A spray drone stands on tubular legs, 20 mm outside, that lean outward 18° from upright, and this part fixes a leg's top to the flat underside of the hub. From the point where the leg's axis meets that face, with x outward, the hub has bosses for 4.2 mm tapping screws at (-18, ±19) and (4, ±19) mm, and the leg's end is cut level to bear on the hub. A hard landing pushes up with 295 N at a point 138 mm outboard, in flight up to about 100 N of tank and batteries hangs on each leg, and the 8,000 made each year must let a bent leg be changed.

Landing thrust goes from the tube's end straight into the hub, so the bore runs through the flange. What remains is tipping: about the flange's outer edge, 17 mm out, it is 295 N x 121 mm = 36 N m. The inboard screws, 35 mm from that edge, take about 0.5 kN each.

A collar 52 mm long, with 3.5 mm walls, holds the leg against this bending. It is slit on the outboard side, and two M3 bolts pinch it to remove play. Friction is not trusted with the hanging load: an M4 bolt crosses collar and tube 15 mm below the hub, on flat pads.

PA6-GF30 is moulded along the leg's axis, so bore and slit need no slide. The seat is then reamed to 20 mm. The 4 mm flange lies level, 18° off square. Glass-filled nylon cracks from sharp inside corners, so the flange's root, where tipping bends it, has a radius: 1 mm at the collar, but 0.3 mm at the pads, because the heads of the outer screws clear these by only 0.4 mm. The pads' upright corners are rounded by 0.5 mm, so that the small radius runs round them unbroken.

The part in CadQuery (millimetres):

```python
"""Leg socket."""

import math
import cadquery as cq

DRAFT = 1
LEAST_DRAFT = 0.6
LEG_D = 20
LEG_LEAN = 18
CROSS_Z, CROSS_PAD, CROSS_D = -15, (7, 14.5), 4.2  # a bolt through each collar and its leg carries the hanging load
SOCKET_L = 52
FLANGE_T = 4
FLANGE_ROOT, PAD_ROOT, PAD_CORNER = 1, 0.3, 0.5  # radii under the flange at the collar and at the pads, which the outer screws' heads clear by 0.4, and of the pads' upright corners
SOCKET_HOLES = ((-18, -19), (-18, 19), (4, -19), (4, 19))
EAR_X, EAR_Y, SLIT = 19, 4.8, 1.6
SOCKET_PINCH = (-46, -30)
TOP = 10  # the collar is built up to here, then cut level with the flange


def tan(angle):
    return math.tan(math.radians(angle))


lean = math.radians(LEG_LEAN)
FLANGE = cq.Plane(
    origin=(0, 0, 0),
    xDir=(math.cos(lean), 0, -math.sin(lean)),
    normal=(math.sin(lean), 0, math.cos(lean)),
)  # level, seen from a leg


def widening_block(x, width, depth, z):
    """A block of the given size at z that widens by the least draft up to TOP."""
    spread = 2 * (TOP - z) * tan(LEAST_DRAFT)
    return (
        cq.Workplane("XY", origin=(x, 0, TOP))
        .rect(width + spread, depth + spread)
        .extrude(z - TOP, taper=LEAST_DRAFT)
    )


def under_flange(edge):
    """Whether an edge belongs to the flange's lower face."""
    return abs(FLANGE.toLocalCoords(edge.positionAt(0.5)).z + FLANGE_T) < 0.01


def at_collar(edge):
    at = edge.positionAt(0.5)
    return under_flange(edge) and math.hypot(at.x, at.y) < r + 0.8


def at_pads(edge):
    at = edge.positionAt(0.5)
    return under_flange(edge) and abs(abs(at.y) - CROSS_PAD[1]) < 0.2


flange = [(-24, -25), (9, -25), (17, -12), (17, 12), (9, 25), (-24, 25)]

# A slit collar on a leg, along Z, under a flange that lies level
r, pad_z = LEG_D / 2 + 3.5, CROSS_Z - 8
height = SOCKET_L + TOP
bottom = cq.Vector(0, 0, -SOCKET_L)
up = cq.Vector(0, 0, 1)

plate = (
    cq.Workplane("XY", origin=(0, 0, 20))
    .polyline(flange)
    .close()
    .extrude(-40, taper=DRAFT)
    .intersect(cq.Workplane(FLANGE).workplane(offset=-FLANGE_T).rect(120, 120).extrude(60))
)

collar = cq.Workplane(obj=cq.Solid.makeCone(r, r + height * tan(LEAST_DRAFT), height, bottom, up))
ears = widening_block((EAR_X + 4) / 2, EAR_X + 4, 2 * (EAR_Y - 0.25), -SOCKET_L)
flats = (
    widening_block(0, 2 * CROSS_PAD[0], 2 * (CROSS_PAD[1] - 0.1), pad_z)  # for the cross bolt
    .edges("not (<Z or >Z)")
    .fillet(PAD_CORNER)
)

fitting = (
    collar.union(ears)
    .union(flats)
    .union(plate)
    .cut(cq.Workplane(FLANGE).rect(120, 120).extrude(60))
)
fitting = fitting.edges().filter(at_collar).fillet(FLANGE_ROOT)  # at the collar
fitting = fitting.edges().filter(at_pads).fillet(PAD_ROOT)  # runs on round the pads

slit = (
    cq.Workplane("XY", origin=((EAR_X + 10) / 2, 0, -SOCKET_L))
    .rect(EAR_X + 10, SLIT + 0.4)
    .extrude(height, taper=LEAST_DRAFT)
)
lead_in = cq.Solid.makeCone(LEG_D / 2 + 0.6, LEG_D / 2 - 0.4, 1, bottom, up)  # lead-in
bore = cq.Workplane("XY", origin=(0, 0, -SOCKET_L)).circle(LEG_D / 2).extrude(height)
pinch_holes = (
    cq.Workplane("XZ")
    .pushPoints([(EAR_X, z) for z in SOCKET_PINCH])
    .circle(3.4 / 2)
    .extrude(10, both=True)
)
cross_hole = cq.Workplane("XZ").center(0, CROSS_Z).circle(CROSS_D / 2).extrude(LEG_D, both=True)
screw_holes = cq.Workplane(FLANGE).pushPoints(SOCKET_HOLES).circle(4.5 / 2).extrude(-(FLANGE_T + 1))

result = (
    fitting.cut(slit)
    .cut(lead_in)
    .cut(bore)
    .cut(pinch_holes)
    .cut(cross_hole)
    .cut(screw_holes)
)
```
